At the back of a freezer's machine deck, warm air from a 250 mm fan leaves through an opening 444 mm wide and 384 mm high. It needs a cover that lets the air out freely and comes off for work on the pipes behind it. Quantity: 3,000 a year.

Take the opening's lower left corner, seen from behind, as zero. The cover lies on the panel's flat outer face. The panel has holes for 4.2 mm tapping screws at x = -18, 222.5 and 463 mm and z = -10, 192 and 394 mm, leaving out the middle point. An M6 thread for a wall spacer, at x = -18 and z = 335 mm, must stay usable with the cover on.

The panel's own edges lie 52.8 mm to the left and 21 mm below. The cover carries nothing but itself and stands in a room of up to 32 °C.

Air is what this cover is for, so it is perforated over the whole opening. It has 580 slots of 15 × 9.5 mm, which together with one larger opening of 70 × 35 mm in a lower corner leave 851 cm² free. That is 1.7 times the fan's disc (491 cm²), so the cover doesn't throttle it.

The slots stand 22.2 and 12.8 mm apart. The webs between them are 7.2 and 3.3 mm wide, at least three times the sheet's thickness, so they don't twist when the slots are punched. One rectangular tool makes all the slots, and a turret press can punch several at a stroke.

The plate is 501 × 423 mm and laps the opening by 19 to 29 mm. Eight 5 mm holes in that rim give the 4.2 mm screws some play, and a 7 mm hole lets the spacer's M6 screw through.

With eight screws round it and no load, flat 1 mm DC01 is enough. It is powder-coated and needs no folds.

A compressor's 230 V drive stands 60 mm behind the cover, and screw heads that sit on the powder coat wouldn't surely earth it. So the lower left screw has a toothed M4 washer under its head, which bites through the coat, and the screw's thread cuts into the earthed panel. The washer must go back with the cover after work on the pipes.

The part in CadQuery (millimetres):

```python
"""Vent, seen from behind: x runs to the right, y up and z out from the panel. The opening's lower left corner lies at x = -520, y = 111."""

import cadquery as cq


def grid(xs, ys):
    return [(x, y) for x in xs for y in ys]


SKIN = 1
VENT, VENT_FIELD, VENT_COUNT, VENT_HOLE = (-548, -47, 92, 515), (-520, -76, 111, 495), (20, 30), (15, 9.5)
VENT_SLOT = (-146, -76, 116, 151)
VENT_HOLES = [(x, z) for x, z in grid((-538, -297.5, -57), (101, 303, 505)) if (x, z) != (-297.5, 303)]  # a toothed washer under the first screw bonds the cover to earth
SPACER_HOLES = grid((-538, 538), [446])  # take wall spacers, which the user fits


def window(sketch, x0, x1, y0, y1):
    """A rectangle by its edges."""
    return sketch.moveTo(x0, y0).rect(x1 - x0, y1 - y0, centered=False)


def vent_holes():
    (x0, x1, z0, z1), (nx, nz) = VENT_FIELD, VENT_COUNT
    field = grid([x0 + (i + 0.5) * (x1 - x0) / nx for i in range(nx)], [z0 + (k + 0.5) * (z1 - z0) / nz for k in range(nz)])
    return [(x, z) for x, z in field if x < VENT_SLOT[0] - 20 or z > VENT_SLOT[3] + 20]


vent = window(cq.Workplane("XY"), *VENT)
vent = vent.pushPoints(vent_holes()).rect(*VENT_HOLE)
vent = window(vent, *VENT_SLOT)
vent = vent.pushPoints(VENT_HOLES).circle(5 / 2)
vent = vent.pushPoints(SPACER_HOLES[:1]).circle(7 / 2)

result = vent.extrude(SKIN)
```
